This is the frame and cylinder of a small air gripper; we need 1,500 a year. Datum: centre of the base, Z up, X across.

- Mountings: M4 screws through along Y at x ±14, z 15; M4 threads in the base at (13, -6.5) and (-13, 6.5); 18 H9 recess for a spigot 1 high.
- Left side: M5 air port at z 8.5, M5 vent at z 24. Air must be restricted here.
- Piston: 16 mm lip seal, lips 16.5 free, underside at z 10, stroke 7.
- End cap: 16.94 diameter with O-ring, z 2.5 to 7.7, flange 17.9, on an 18 × 1 circlip.
- Guide bush: pressed in from below, 12.03 diameter, z 30.5 to 36.5.
- Fingers: hubs 12 thick, swinging on 4 m6 × 20 dowels along Y at x ±11, z 59; 490 N each.
- Boot: bead 1.6 high at z 29, 0.6 deep.

8 bar, oil mist, 65 °C. Stay within 40 × 26 × 70.

The bores for cap, piston and bush share one axis, so I saw the body from 35 × 22 aluminium bar and bore it from the base in one chucking. Slot, pivots and ports are milled. Nickel plating gives the seal a hard surface.

The 16 mm cylinder leaves 3 mm walls and the cap's 17 mm bore 2.5 mm, which 8 bar stresses to 0.8 × 8.5 / 2.5 = 2.7 MPa. The air port opens into the cap's 17 mm bore, which the 16.5 mm lips pass freely; a 20 degree ramp then squeezes them into the cylinder. Each port has a flat floor with a 0.5 mm throttle.

A 12.1 mm slot from z 36.5 up guides the hubs and leaves cheeks 4.95 thick. Each pivot dowel slips through the front cheek and is pressed into a blind seat in the back one, whose floor sets its depth. A 2 mm hole behind lets a punch drive it out.

The M4 clearance holes leave 1.35 mm to the narrow sides, and 0.95 mm at their countersinks.

The model, in CadQuery:

```python
"""Body."""

import math
import cadquery as cq

EDGE, LEAD_IN, BREAK = 0.5, 0.3, 0.2  # large and small chamfers, and a broken edge
RAMP = 20  # degrees, where a seal goes in
DRILL_POINT = 140
BODY_W, BODY_T, BODY_H, BAR_R = 35, 22, 63.5, 0.5
MOUNT_D, MOUNT_PITCH, MOUNT_Z, MOUNT_SINK = 4.3, 28, 15, 5.1  # for two M4 screws, ISO 273 fine
PORT_D, PORT_PITCH, PORT_Z, VENT_Z = 5, 0.8, 8.5, 24  # M5 x 0.8 pneumatic ports, ISO 16030
PORT_THREAD, PORT_DRILL = 6.8, 8  # both ports have a flat floor
THROTTLE_D = 0.5  # a fixed throttle in each floor sets the speed, so that the piston meets its stops gently
BASE_D, BASE_PITCH, BASE_THREAD, BASE_DRILL = 4, 0.7, 6, 8  # M4 threads for mounting on end
BASE_HOLES = [(13, -6.5), (-13, 6.5)]
RECESS_D = 18  # 18 H9 centring recess, wider than the cap's O-ring
RING_GROOVE_D = 19
RING_GROOVE_W = 1.1
RING_Z = 1.5
CAP_BORE, CAP_BORE_Z = 17, 9.6  # the cap seals here and the port opens here, wider than the piston's seal
BORE_D, SHOULDER_Z, GUIDE_SEAT_D = 16, 30.5, 12
SLOT_PLAY, SLOT_Z = 0.1, 36.5
PIVOT_X, PIVOT_Z = 11, 59
HUB_T = 12
PIN_D = 4
PIVOT_L = 20
PIVOT_SEAT_D = PIN_D - 0.01
SLIP_D = PIN_D + 0.02
KNOCK_OUT_D = 2  # for a punch behind each blind seat
BEAD_Z, BEAD_W, BEAD_DEPTH, BEAD_CORNER = 29, 2, 0.6, 1  # a bead inside the hem lies in a groove round the body
SLOT_W = HUB_T + SLOT_PLAY


def point_length(d):
    """Length of a drill's point."""
    return d / 2 / math.tan(math.radians(DRILL_POINT / 2))


def ramp_length(step, angle=RAMP):
    """Length of a lead-in that changes the radius by step."""
    return step / math.tan(math.radians(angle))


def turned(outline):
    """A solid of revolution about Z from (radius, z) corners."""
    return cq.Workplane("XZ").polyline(outline).close().revolve(360, (0, 0, 0), (0, 1, 0))


def tapped_hole(d, pitch, thread, drilled, flat=False):
    """A blind tapped hole with its countersink and its drill point or flat floor, from z = 0 down."""
    core = d - pitch
    return turned([(0, 0), (d / 2 + BREAK, 0), (d / 2, -BREAK), (d / 2, -thread), (core / 2, -thread),
                   (core / 2, -drilled), (0, -drilled - (0 if flat else point_length(core)))])


def through_hole(d, length, sink):
    """A hole along Z about the origin, with a lead-in at both mouths."""
    r, half = d / 2, length / 2
    return turned([(0, -half), (r + sink, -half), (r, sink - half), (r, half - sink), (r + sink, half), (0, half)])


def blind_seat(d, length, pin):
    """A dowel's seat along Z about the origin, entered from +Z: its floor stops the dowel in the middle."""
    r, half, floor = d / 2, length / 2, -pin / 2
    return turned([(0, -half), (KNOCK_OUT_D / 2, -half), (KNOCK_OUT_D / 2, floor), (r, floor), (r, half - LEAD_IN), (r + LEAD_IN, half), (0, half)])


def bar_section():
    """The body from above."""
    return cq.Sketch().rect(BODY_W, BODY_T).vertices().fillet(BAR_R).reset()


def waist_outline():
    """The floor of the boot's groove, from above."""
    return cq.Sketch().rect(BODY_W - 2 * BEAD_DEPTH, BODY_T - 2 * BEAD_DEPTH).vertices().fillet(BEAD_CORNER).reset()


def bore_outline():
    """(radius, z) from the circlip groove inward. Each seal passes groove and port with room to spare, and is squeezed only by a ramp."""
    mouth, cap, bore, seat = RECESS_D / 2 + BREAK, CAP_BORE / 2, BORE_D / 2, GUIDE_SEAT_D / 2
    start = RING_Z + RING_GROOVE_W
    return [(mouth, start), (cap, start + ramp_length(mouth - cap)), (cap, CAP_BORE_Z), (bore, CAP_BORE_Z + ramp_length(cap - bore)),
            (bore, SHOULDER_Z), (seat + LEAD_IN, SHOULDER_Z), (seat, SHOULDER_Z + LEAD_IN), (seat, SLOT_Z + 1)]


body = cq.Workplane("XY").placeSketch(bar_section()).extrude(BODY_H).faces(">Z").edges().chamfer(LEAD_IN)

# Recess, circlip groove, cap's bore, cylinder and the guide bush's seat on one axis
recess, groove = RECESS_D / 2, RING_GROOVE_D / 2
body = body.cut(turned([(0, 0), (recess + LEAD_IN, 0), (recess, LEAD_IN), (recess, RING_Z), (groove, RING_Z), (groove, RING_Z + RING_GROOVE_W),
                        *bore_outline(), (0, SLOT_Z + 1)]))

# Finger slot with its lead-in
slot = cq.Workplane("XY", origin=(0, 0, SLOT_Z)).box(2 * BODY_W, SLOT_W, BODY_H - SLOT_Z, centered=(True, True, False))
slot_lead_in = cq.Workplane("YZ", origin=(0, 0, BODY_H)).polygon(4, SLOT_W + 2 * EDGE).extrude(BODY_W, both=True)
body = body.cut(slot).cut(slot_lead_in)

# Groove for the boot's bead
bead_plane = cq.Workplane("XY", origin=(0, 0, BEAD_Z - BEAD_W / 2))
waist = bead_plane.placeSketch(waist_outline()).extrude(BEAD_W)
body = body.cut(bead_plane.rect(BODY_W, BODY_T).extrude(BEAD_W).cut(waist))

# Mounting holes
mount = through_hole(MOUNT_D, BODY_T, (MOUNT_SINK - MOUNT_D) / 2).rotate((0, 0, 0), (1, 0, 0), 90)
for side in (1, -1):
    body = body.cut(mount.translate((side * MOUNT_PITCH / 2, 0, MOUNT_Z)))

# Pivot pins slip through the front cheek, and are pressed only into the back one
pivot_seat = blind_seat(PIVOT_SEAT_D, BODY_T, PIVOT_L).rotate((0, 0, 0), (1, 0, 0), 90)
for side in (1, -1):
    slip = cq.Workplane("XZ", origin=(side * PIVOT_X, 0, PIVOT_Z)).circle(SLIP_D / 2).extrude(BODY_T / 2)
    body = body.cut(pivot_seat.translate((side * PIVOT_X, 0, PIVOT_Z))).cut(slip)

# Air port under the piston, vent above it, each with its throttle
port = tapped_hole(PORT_D, PORT_PITCH, PORT_THREAD, PORT_DRILL, flat=True).rotate((0, 0, 0), (0, 1, 0), -90)
for z in (PORT_Z, VENT_Z):
    throttle = cq.Workplane("YZ", origin=(-BODY_W / 2, 0, z)).circle(THROTTLE_D / 2).extrude(BODY_W / 2)
    body = body.cut(port.translate((-BODY_W / 2, 0, z))).cut(throttle)

base_hole = tapped_hole(BASE_D, BASE_PITCH, BASE_THREAD, BASE_DRILL).rotate((0, 0, 0), (1, 0, 0), 180)
for x, y in BASE_HOLES:
    body = body.cut(base_hole.translate((x, y, 0)))

result = body
```
